The lower cover of our drone has a plain, flat-faced nose, and I'd like a rounder front on it, standing proud with a brow near the top. The cover is moulded and drawn upward out of its mould, so it can't have that brow itself.

Take the cover's lower front edge as datum. Its front face is 112 mm wide there and leans forward as it rises: 2 mm at a height of 8, 9 at 46, 11 at 61 and 11.5 at 92. The panel sits on this face for good and must not hang below the datum, where a camera turns. Nothing limits it ahead, but keep it light. It carries no load beyond knocks in handling, lives outdoors, and we need 100 a year.

A small, light shape at 100 a year suits powder printing in PA12, which is tough enough for knocks and needs no tool. Paint gives it colour and closes the surface.

The back is cut to the cover's own face, so it follows each change of slope and offers its whole area for bonding. The front rises from 4 mm forward of the datum to a brow nearly 17 mm forward at a height of 70, then falls back into the cover's face just below 79. Measured from that face, the panel is about 3.5 mm thick low down and 5.5 mm at the brow.

Before rounding, the front narrows from 80 mm at the bottom to 58 mm at the brow. Its side edges and the brow are rounded to 5 mm, and the underside is flush with the datum.

The model, in build123d:

```python
"""Nose panel. Z is up and the front faces -y; the datum, the cover's lower front edge, lies at y = -166, z = 418."""

import math
from build123d import *

ARM_Z = 511
FRAME_GAP = 46
UPPER_Z = ARM_Z + FRAME_GAP / 2
TAIL_EXTRA = 48
CANOPY_RIM = [(70, 178), (99, 138), (149, 88), (142, 0)]  # the tail is the nose drawn out
TAIL_Y, BAY_Y, BAY_Z, BAY_W, CHIN_Z = CANOPY_RIM[0][1] + TAIL_EXTRA, -94, 395, 144, 418  # tail and battery bay
BELLY = {
    CHIN_Z: [(56, -166), (67, -154), (72, -100), (72, -58), (72, -34)],
    426: [(56, -168), (68, -156), (73, -100), (73, -58), (73, -34)],
    464: [(57, -175), (69, -162), (92, -100), (93, -58), (82, -34)],
    479: [(58, -177), (70, -164), (93, -110), (94, -58), (83, -34)],
    510: [(67, -177.5), (72, -170), (94, -111), (95, -58), (84, -34)],
    UPPER_Z: [(68, -178), (73, -170), (95, -111), (96, -58), (85, -34)],
}
DRAFT = 1
NOSE_PANEL = {CHIN_Z: (43, -170), 489: (32, -183), 497: (28, -177)}  # height: the front's half width plus 3, and its y
NOSE_PANEL_BLEND = 5


def at_z(points, z):
    return [(x, y, z) for x, y in points]


def inset(points, distance):
    """An anticlockwise outline with each side moved inward."""
    moved = []
    for before, corner, after in zip(points[-1:] + points[:-1], points, points[1:] + points[:1]):
        a, b = ((Vector(q) - Vector(p)).normalized().rotate(Axis.Z, 90) for p, q in ((before, corner), (corner, after)))
        place = Vector(corner) + (a + b) * (distance / (1 + a.dot(b)))
        moved.append((place.X, place.Y))
    return moved


def faceted(rings):
    """The faceted body through outlines, given by height."""
    return Solid.make_loft([Wire.make_polygon(at_z(points, z)) for z, points in sorted(rings.items())], ruled=True)


def belly_body(wall=0):
    """Nose, flanks and battery bay; with a wall, the room inside them. The tail is upright outside and has its draft inside."""
    def ring_at(z, half):
        lean = (z - UPPER_Z) * 0.01 + 0.3
        half = half + [(BAY_W / 2 + (z - CHIN_Z) * math.tan(math.radians(DRAFT)), TAIL_Y + (lean if wall else 0))]
        return inset(half + [(-x, y) for x, y in half[::-1]], wall)

    rings = {z + wall * (z in (CHIN_Z, UPPER_Z)): ring_at(z + wall * (z == CHIN_Z), nose + [(x, -y) for x, y in nose[:1:-1]]) for z, nose in BELLY.items()}
    keel = {z + wall: ring_at(z + wall, [(BAY_W / 2 - back, BAY_Y + back)]) for z, back in ((BAY_Z, 0.5), (CHIN_Z, 0.1))}
    return faceted(rings).fuse(faceted(keel)).clean()


with BuildPart() as panel:
    add(faceted({z: [(x - 3, y), (x + 2, y + 14), (-x - 2, y + 14), (3 - x, y)] for z, (x, y) in NOSE_PANEL.items()}))
    fillet([e for e in panel.edges() if CHIN_Z < e.center().Z < max(NOSE_PANEL) and all(v.Y == NOSE_PANEL[round(v.Z)][1] for v in e.vertices())], NOSE_PANEL_BLEND)
    add(belly_body(), mode=Mode.SUBTRACT)

result = panel.part
```
